On a folding stand, a chain between two frames limits how far they open. This part holds one end of that chain and also pins a tube joint.

Datum: the axis of the joint's outer tube, 25 mm outside, at the cross hole.
- It passes through 8.5 mm holes, with a washer (1.6 mm) and M8 nut on each side: 6.8 mm high inside, a 9.2 mm lock nut outside. The inner nut sets the reach.
- The chain link rests in a seat centred about 41 mm inward of the datum.
- Links are 4 mm wire, 9 mm wide inside. The user lifts them on and off by hand; a slack link should stay on.
- Pull, slanting toward the feet: 966 N at 64° to the shank, or up to about 1,330 N at 43°.
- At least 1.5 on yield.
- Damp workshop.
- 80,000 a year.

An 8 mm rod takes the M8 thread and passes through a 9 mm link with 1 mm to spare, so bolt and hook can be one bent piece.

The weak section is the thread root at the inner nut. The seat is 20 mm beyond that nut. A 75° neck drops the bow's centre 4.3 mm below the shank, which cuts the lever of the 64° pull to 15.8 mm. That pull is the worse of the two: 966 N gives 15.3 Nm, or about 580 MPa on a 6.47 mm root. That calls for class 10.9, which yields at 940.

The steel is 23MnB4: threaded, bent soft, then quenched and tempered, zinc plated, and baked to drive out hydrogen. Neck and bow share a 9 mm centre-line radius, 5 mm inside.

The tip curls round until the mouth is about 5.7 mm. A 4 mm link passes when lifted, but a slack one tends to stay. The shank is 60 mm long and threaded for 59, so both nuts can be set and the thread stops short of the bend.

CAD program (FreeCAD, mm):

```python
"""Hook bolt. The shank runs from the origin to +y; the bow opens upward.

The origin is where the neck starts; the brief's datum, the tube's axis, lies at y = 23.3.
"""

from math import cos, radians, sin

import FreeCAD as App
import Part
from FreeCAD import Vector

HOOK_WIRE = 8
HOOK_R = 9  # centre line of neck and bow
HOOK_NECK = 75  # degrees; it sets the bow low, so that the chain's line of pull passes close to the inner nut
HOOK_BOW = 195  # degrees, beyond the neck's return; the tip curls in to a mouth of 5.7, which keeps a slack link on
HOOK_SHANK = 60
HOOK_CHAMFER = 0.5
BOW_ALONG = 2 * HOOK_R * sin(radians(HOOK_NECK))  # centre of the hook's bow, from the end of its shank
BOW_DROP = HOOK_R * (1 - 2 * cos(radians(HOOK_NECK)))  # and below the shank's axis

shank_end = Vector(0, HOOK_SHANK, 0)
neck_start = Vector(0, 0, 0)
neck_middle = Vector(
    0,
    -HOOK_R * sin(radians(HOOK_NECK / 2)),
    -HOOK_R + HOOK_R * cos(radians(HOOK_NECK / 2)),
)
neck_end = Vector(0, -BOW_ALONG / 2, -(HOOK_R + BOW_DROP) / 2)
bow_bottom = Vector(0, -BOW_ALONG, -BOW_DROP - HOOK_R)
tip = Vector(
    0,
    -BOW_ALONG - HOOK_R * sin(radians(HOOK_BOW)),
    -BOW_DROP - HOOK_R * cos(radians(HOOK_BOW)),
)

path = Part.Wire([
    Part.LineSegment(shank_end, neck_start).toShape(),
    Part.Arc(neck_start, neck_middle, neck_end).toShape(),
    Part.Arc(neck_end, bow_bottom, tip).toShape(),
])

profile = Part.Wire([Part.makeCircle(HOOK_WIRE / 2, shank_end, Vector(0, -1, 0))])
hook = path.makePipeShell([profile], True, False)
end_edges = [
    edge
    for face in hook.Faces
    if isinstance(face.Surface, Part.Plane)
    for edge in face.Edges
]
hook = hook.makeChamfer(HOOK_CHAMFER, end_edges)

result = hook
Part.show(result)
```
